Torque of 20 Nm passes from a spindle to a tool station through this part, which also holds a 30 mm driver in line with the spindle. From the spindle's shoulder at 0, its 30 mm seat runs to 18 mm and the driver follows, reaching 52.5 mm; one 8 x 7 x 28 mm key, centred at 18 mm, spans both. Each has a spot for an M8 set screw opposite the key, at 9 and 27.5 mm, 14 mm from the axis. When coupled, the station's face lies at 38 mm. Its four slots, at 90 degrees with one in line with the set screws, take 12 mm lugs between 56 and 66 mm diameter and are 20 mm deep; the lugs must enter at least 15 mm. Angle errors of 1 degree occur, one lug may carry everything, and scale is present. We build 150 a year.

One lug carrying 20 Nm at 30.5 mm radius sees 656 N. The prongs are 12 mm wide, 4 mm thick and 19 mm long, so a load at the tip gives 656 × 19 / 96 = 130 MPa at the root. 42CrMo4 takes that easily, and induction hardening protects the flanks from wear.

The sleeve is turned, 65 mm outside with a 57 mm cup. The gaps between prongs are open to the end, so a cutter passes through, and their roots have 0.5 mm radii. With 56 mm of length the prongs enter 18 mm and their roots stay 1 mm off the station. Tip chamfers of 0.8 mm catch about 1.5 degrees.

The hub is 33 mm long: 18 mm on the spindle and 15 mm on the driver. Its keyway runs right through, so it can be broached. The wall lets 16 mm set screws sit below the surface.

The model, in CadQuery:

```python
"""Nose sleeve."""

import cadquery as cq

EDGE = 0.5
KEY_W = 8
KEY_HUB = 3.3
SEAT_D = 30
SLEEVE_D, SLEEVE_L, CUP_D = 65, 56, 57
HUB_L = 33
PRONGS, PRONG_W, PRONG_L, PRONG_LEAD, ROOT_R, SET_SCREWS = 4, 12, 19, 0.8, 0.5, (9, 27.5)


def rim(d, start, end, edge=EDGE):
    """A diameter with a chamfer at each end; a negative edge opens a bore."""
    return [(d - 2 * edge, start), (d, start + abs(edge)), (d, end - abs(edge)), (d - 2 * edge, end)]


SLEEVE_OUTSIDE = rim(SLEEVE_D, 0, SLEEVE_L)
SLEEVE_BORE = [*rim(SEAT_D, 0, HUB_L, -EDGE), (CUP_D, HUB_L), *rim(CUP_D, HUB_L, SLEEVE_L, -EDGE)[2:]]

sleeve = (
    cq.Workplane("XZ")
    .polyline([(d / 2, z) for d, z in SLEEVE_OUTSIDE + SLEEVE_BORE[::-1]])
    .close()
    .revolve(360, (0, 0), (0, 1))
)

gaps = (
    cq.Workplane("XY", origin=(0, 0, SLEEVE_L))
    .circle(SLEEVE_D)
    .polarArray(SLEEVE_D / 2, 0, 360, PRONGS)
    .rect(SLEEVE_D / 2, PRONG_W)
    .extrude(-PRONG_L)
)
sleeve = sleeve.cut(gaps).edges("|X or |Y").edges("<Z").fillet(ROOT_R)

corner = (
    cq.Workplane("YZ")
    .polyline([
        (PRONG_W / 2, SLEEVE_L - PRONG_LEAD),
        (PRONG_W / 2, SLEEVE_L),
        (PRONG_W / 2 - PRONG_LEAD, SLEEVE_L),
    ])
    .close()
    .extrude(SLEEVE_D)
)
corners = corner.union(corner.mirror("XZ"))
for i in range(PRONGS):
    sleeve = sleeve.cut(corners.rotate((0, 0, 0), (0, 0, 1), i * 360 / PRONGS))

keyway = cq.Workplane("XY").box(SEAT_D / 2 + KEY_HUB, KEY_W, HUB_L, centered=(False, True, False))
keyway = keyway.translate((-(SEAT_D / 2 + KEY_HUB), 0, 0))

set_screws = (
    cq.Workplane("YZ")
    .pushPoints([(0, z) for z in SET_SCREWS])
    .circle(8 / 2)
    .extrude(SLEEVE_D / 2)
)

result = sleeve.cut(keyway).cut(set_screws)
```
